- Front wall of the hollow stand under a palletizing robot. It closes the stand, helps carry the robot and gives access to a drain plug.
- Datum: middle of the wall's bottom edge, on the foot plate, seen from the front.
- The top plate's underside is 275 mm up. The side walls end against the back of this wall, their outer faces 640 mm apart.
- The drain plug is 65 mm left, 293 mm up and about 190 mm behind the front face. A hand with a key must reach it.
- A cover sign of 330 × 235 mm sits 105 mm left and 138 mm up, with M6 screws at its corners, 306 × 211 mm apart.
- Load: about 23 kN downward with the arm stretched out to the front.
- Indoors, dusty. 60 a year.

The wall is a flat rectangle of 640 × 275 mm, laser-cut from 10 mm S235 and welded in all round. The access opening is 160 × 120 mm, enough for a hand with a key. It sits in the middle of the sign's area, so the sign covers it with a wide margin on every side. Its corners have a radius of 30 mm, so they don't start cracks or catch a sleeve.

Across the opening 480 mm of wall remain: 23,000 N / (480 × 10) is about 5 MPa. Strength therefore doesn't set the thickness. But 10 mm also gives the four M6 screws a full thread in the wall itself, so no nuts are needed inside a closed box.

The cut edges are broken by 0.5 mm on both faces, for hands and paint.

The part in CadQuery (millimetres):

```python
"""Plinth front."""

import cadquery as cq

EDGE_BREAK = 0.5  # on the cut edges of the large plates, for hands and paint; small pieces are tumbled
PLINTH_WIDTH = 640
PLINTH_HEIGHT = 315
PLINTH_PLATE = 20
PLINTH_WALL = 10
WALL_HEIGHT = PLINTH_HEIGHT - 2 * PLINTH_PLATE
HAND_HOLE = (160, 120)  # behind the sign plate, for the drain plug of J1
SIGN = (330, 235)
SIGN_AT = (-105, 138)
COVER_LAP = 24

hand_hole = (
    cq.Workplane("XY")
    .center(*SIGN_AT)
    .rect(*HAND_HOLE)
    .extrude(PLINTH_WALL)
    .edges("|Z")
    .fillet(30)
)

wall = (
    cq.Workplane("XY")
    .box(PLINTH_WIDTH, WALL_HEIGHT, PLINTH_WALL, centered=(True, False, False))
    .cut(hand_hole)
    .faces("|Z")
    .edges()
    .chamfer(EDGE_BREAK)
    .faces(">Z")
    .workplane(origin=(*SIGN_AT, PLINTH_WALL))
    .rect(SIGN[0] - COVER_LAP, SIGN[1] - COVER_LAP, forConstruction=True)
    .vertices()
    .hole(6)
)

result = wall
```
